The tail of our underwater vehicle carries a thruster and needs lift close to it. Nine buoyancy pieces, stacked along the hull's axis, will give it; nine is also the yearly number. Each must lift at least 0.7 kg in sea water at 30 m.

The stack ends against a ring whose front face is at x 1,945 from the nose tip. That face spans radii of 109.5 to 124.2 mm. The stack may begin at x 1,700. The hull's inside narrows aft, from about 150 mm radius at x 1,720 to 124.2 mm at the ring. Up to x 1,750 an antenna mounting hangs down to 128 mm above the axis. Thruster and servo cables run through the middle, all within 45 mm of the axis. Water and air must pass along the bottom and top of the hull when it floods and drains.

Each piece is a flat ring routed from 25 mm sheet of rigid closed-cell PET foam of 150 kg/m³, its cut edges sealed with epoxy. Nine make a stack of 225 mm, which fits the room and is glued ring to ring onto the tail's own ring.

The hull tapers, so nine different diameters would fill it better. I make them all 248 mm, which fits the narrowest place and also passes 4 mm under the antenna mounting. One cutting program and no sorting are worth the lost volume, because the lift is enough: about 0.95 litre × (1.025 − 0.15) = 0.83 kg each. At 30 m the water presses with 0.3 MPa; this foam bears about 2 MPa, so it keeps its volume.

The bore is 105 mm, which clears the cables by 7 mm or more. Two notches of 24 mm radius, at top and bottom, line up through the stack and let air and water pass along the hull.

The part in build123d (millimetres):

```python
"""Tail float. Z runs aft along the hull's axis from the piece's front face, and Y points up; x is counted from the nose tip."""

import math
from build123d import *

CUT = Mode.SUBTRACT
BOND = 0.1  # glue line
BODY_END = 1441
HULL_R = 163
TAIL_SQUARE, TAIL_CUBE = 6.79e-5, 1.332e-7  # Myring tail of 25 degrees
SKIN = 4.3
JOINT_X, JOINT_LAP = 1975, 30  # where the tail cone begins, and how far its ring reaches forward of that
FOAM_T = 25
FLOAT_BORE = 105
FLOAT_LIMBER = 24


def radius(x, inset=0.0):
    """The hull's contour behind the nose, or the contour that lies inset inside it."""
    return HULL_R - TAIL_SQUARE * max(x - BODY_END, 0) ** 2 - TAIL_CUBE * max(x - BODY_END, 0) ** 3 - inset * math.hypot(1, slope(x))


def slope(x):
    return -2 * TAIL_SQUARE * max(x - BODY_END, 0) - 3 * TAIL_CUBE * max(x - BODY_END, 0) ** 2


FLOAT_X = JOINT_X - JOINT_LAP
FLOAT_R = round(radius(FLOAT_X, SKIN + BOND) - 0.5)


def float_outline():
    with BuildSketch() as outline:
        Circle(FLOAT_R)
        with Locations((0, FLOAT_R), (0, -FLOAT_R)):  # limber holes
            Circle(FLOAT_LIMBER, mode=CUT)
        Circle(FLOAT_BORE / 2, mode=CUT)
    return outline.sketch


with BuildPart() as disc:
    extrude(float_outline(), FOAM_T)

result = disc.part
```
